The left bay of a welding cell closes with a two-leaf folding door, and this is the skin of the leaf that leads. Datum is its lower corner at the middle hinge, with x toward the leading edge.

The hinge is continuous, 1,100 mm long, welded on, its pin 4.5 mm outside the leaf's edge. Shut, the centre post's face is 556.5 mm from that pin. The other leaf is 25 mm thick and 1,140 high, and the two must look alike. A guide roller on an M6 stud stands on top at x = 524, 12.5 mm behind the outer face. A coded tag hangs under the top edge on M4 screws at x = 424 and 484, 17 mm behind that face. An M6 locating pin leaves the leading edge 20 mm above the foot, also 12.5 mm deep. Inside, a 5 mm steel pad will be welded behind the roller's hole and another behind the pin's. The handle's M6 screws are at (220, 362) and (280, 488). A second skin will be welded inside. 60 a year.

Fittings sit on the top and leading edges as well as the face, so the leaf is a shallow tray with all four edges turned in by 25 mm to match its neighbour. It is 2 mm DC01, laser-cut with its holes and folded: 544 × 1,140. That leaves 8 mm to the centre post when shut.

The rims give the hinge a flat to be welded to and the roller and pin a square seat. Their holes are 6.3 mm, close on M6, because both parts guide the door. Handle and tag get ordinary clearance, 6.6 and 4.5 mm. At the corners the rims reach on until they all but meet, but folding leaves a bend relief about 5 mm each way open at the outer face, with sharp edges that can catch a sleeve. So the four corners are welded up over a copper backing and ground smooth before the leaf is painted. The other leaf's designer is asked to close its four corners the same way, as the two must look alike.

An open tray this size twists easily. The second skin cures that, and the plain straight rims give it something to be welded to. The outer edges are broken by 0.3 mm for hands and paint.

The part in CadQuery (millimetres):

```python
"""Left inner leaf, drawn upside down: the origin is the middle of its outer face, with the foot at +y and the middle hinge at -x."""

import math
import cadquery as cq

SHEET = 2
EDGE_BREAK = 0.3  # ground off the cut edges that a hand meets
DOOR_Z, DOOR_H, DOOR_T = 1390, 1140, 25
INNER_LEAF = 544
FOLLOWER_IN = 20
HANDLE_AT, HANDLE_SLANT, HANDLE_SPAN = (250, 1245), 25, 140
FOLLOWER_HOLE = 6.3
DOOR_PIN_UP = 20
CLEAR = {4: 4.5, 6: 6.6}  # ISO 273
BEND = 2 * SHEET  # outer radius of the folds
SHORT = 1  # each bend stops so far from the corners of the web


def sin(angle):
    return math.sin(math.radians(angle))


def cos(angle):
    return math.cos(math.radians(angle))


def both(size):
    return (-size / 2, size / 2)


WING = 2.7  # a tray's rims reach on so far, and all but meet at their inner edges


def rim(w, h):
    """The bend and the upright rim along the -y edge of a tray."""
    y, inner = -h / 2, BEND - SHEET
    half = w / 2 - BEND - SHORT
    bend = (
        cq.Workplane("YZ")
        .moveTo(y + BEND, 0)
        .threePointArc((y + BEND - BEND * cos(45), BEND - BEND * sin(45)), (y, BEND))
        .lineTo(y, BEND + SHORT)
        .lineTo(y + SHEET, BEND + SHORT)
        .lineTo(y + SHEET, BEND)
        .threePointArc((y + BEND - inner * cos(45), BEND - inner * sin(45)), (y + BEND, SHEET))
        .close()
        .extrude(half, both=True)
    )
    wall = (
        cq.Workplane("XY", origin=(0, y, BEND + SHORT))
        .box(2 * (half + WING), SHEET, DOOR_T - BEND - SHORT, centered=(True, False, False))
        .edges("<Y and >Z")
        .chamfer(EDGE_BREAK)
    )
    return bend.union(wall)


TAG_SCREWS = (60, 120)
TAG_Y = 17


def handle_holes(x, z, slant):
    return [(x + s * sin(slant), z + s * cos(slant)) for s in both(HANDLE_SPAN)]


def make_left_inner_leaf():
    # as folded; the reliefs at its corners are then welded up and ground smooth
    leaf = (
        cq.Workplane("XY")
        .rect(INNER_LEAF - 2 * BEND, DOOR_H - 2 * BEND)
        .pushPoints(handle_holes(HANDLE_AT[0] - INNER_LEAF / 2, DOOR_Z - HANDLE_AT[1], -HANDLE_SLANT))
        .circle(CLEAR[6] / 2)
        .extrude(SHEET)
    )
    end, side = rim(INNER_LEAF, DOOR_H), rim(DOOR_H, INNER_LEAF)
    for part, angle in [(end, 0), (side, 90), (end, 180), (side, 270)]:
        leaf = leaf.union(part.rotate((0, 0, 0), (0, 0, 1), angle))

    # follower and tag screws in the -y rim
    head = cq.Workplane("XZ", origin=(0, -DOOR_H / 2, 0))
    leaf = (
        leaf.copyWorkplane(head)
        .pushPoints([(INNER_LEAF / 2 - FOLLOWER_IN, DOOR_T / 2)])
        .circle(FOLLOWER_HOLE / 2)
        .cutBlind(-SHEET)
        .copyWorkplane(head)
        .pushPoints([(INNER_LEAF / 2 - u, TAG_Y) for u in TAG_SCREWS])
        .circle(CLEAR[4] / 2)
        .cutBlind(-SHEET)
    )

    # door pin in the +x rim
    return (
        leaf.copyWorkplane(cq.Workplane("YZ", origin=(INNER_LEAF / 2, 0, 0)))
        .pushPoints([(DOOR_H / 2 - DOOR_PIN_UP, DOOR_T / 2)])
        .circle(FOLLOWER_HOLE / 2)
        .cutBlind(-SHEET)
    )


result = make_left_inner_leaf()
```
